The barrel of a handheld plastic extruder runs at 230 °C and is bolted to an aluminium cooling body that must stay cool enough for plastic rod to feed. This part separates the two. Positions are from the barrel's axis, seen from behind the tool.

- Barrel flange: Ø59, cut flat 25.5 mm above the axis. A spigot of Ø31.88 stands 3 mm out of its rear face and must end level with the cooling body's face.
- Four M6 screws on a Ø48 circle, at 45°, pull the flange toward the body.
- An M4 earth screw, 23.5 mm to the right, sticks 0.7 mm out of the flange.
- Two heater lead sleeves, Ø8, pass 30.5 mm above the axis and 5 mm to either side.
- Melt pressure pulls the barrel forward with up to 3.8 kN. The screws must stay tight against it, hot, for years.
- 1,000 a year.

What is wanted is an insulator that stays hard under bolts at 230 °C. Most plastics would creep there and let the screws go slack; hard mica board does not. It comes as sheet, so the washer is laser-cut from 3 mm board, the thickness that the spigot's length asks for.

It covers the flange's full Ø59. The bore is 38 mm, which keeps 3 mm of air round the hot spigot. About 1,370 mm² of board remains, so a clamping force equal to the 3.8 kN pull presses on it with only 2.8 MPa. At roughly 0.3 W/mK it passes 0.3 x 0.00137 / 0.003 = 0.14 W per kelvin.

Four 6.2 mm holes fit the M6 screws closely and so centre the washer. A fifth of the same size clears the earth screw's tip. The top is cut flat 25.5 mm above the axis, 1 mm below the lead sleeves.

The part in CadQuery (millimetres):

```python
"""Heat break. A washer of hard mica board between the barrel's flange and the cooling body.

Seen from behind the tool, x points left and y up from the barrel's axis; z points forward.
"""

import cadquery as cq

COOLER_END_X = 501
BARREL_X = 504
BARREL_D = 30
BARREL_FLANGE_D = 59
BARREL_CIRCLE = 48
BARREL_FLAT_Z, BARREL_EARTH_AT = 25.5, (-23.5, 0)  # on the barrel's flange
HEAT_BREAK, HEAT_BREAK_BORE = BARREL_X - COOLER_END_X, 38

washer = cq.Workplane("XY").circle(BARREL_FLANGE_D / 2).circle(HEAT_BREAK_BORE / 2).extrude(HEAT_BREAK)

screw_holes = (
    cq.Workplane("XY")
    .polarArray(BARREL_CIRCLE / 2, 45, 360, 4)
    .circle(6.2 / 2)
    .extrude(HEAT_BREAK)
)
earth_hole = cq.Workplane("XY").pushPoints([BARREL_EARTH_AT]).circle(6.2 / 2).extrude(HEAT_BREAK)

flat = (
    cq.Workplane("XY")
    .moveTo(-BARREL_D, BARREL_FLAT_Z)
    .lineTo(BARREL_D, BARREL_FLAT_Z)
    .lineTo(BARREL_D, BARREL_FLANGE_D)
    .lineTo(-BARREL_D, BARREL_FLANGE_D)
    .close()
    .extrude(HEAT_BREAK)
)

result = washer.cut(screw_holes).cut(earth_hole).cut(flat)
```
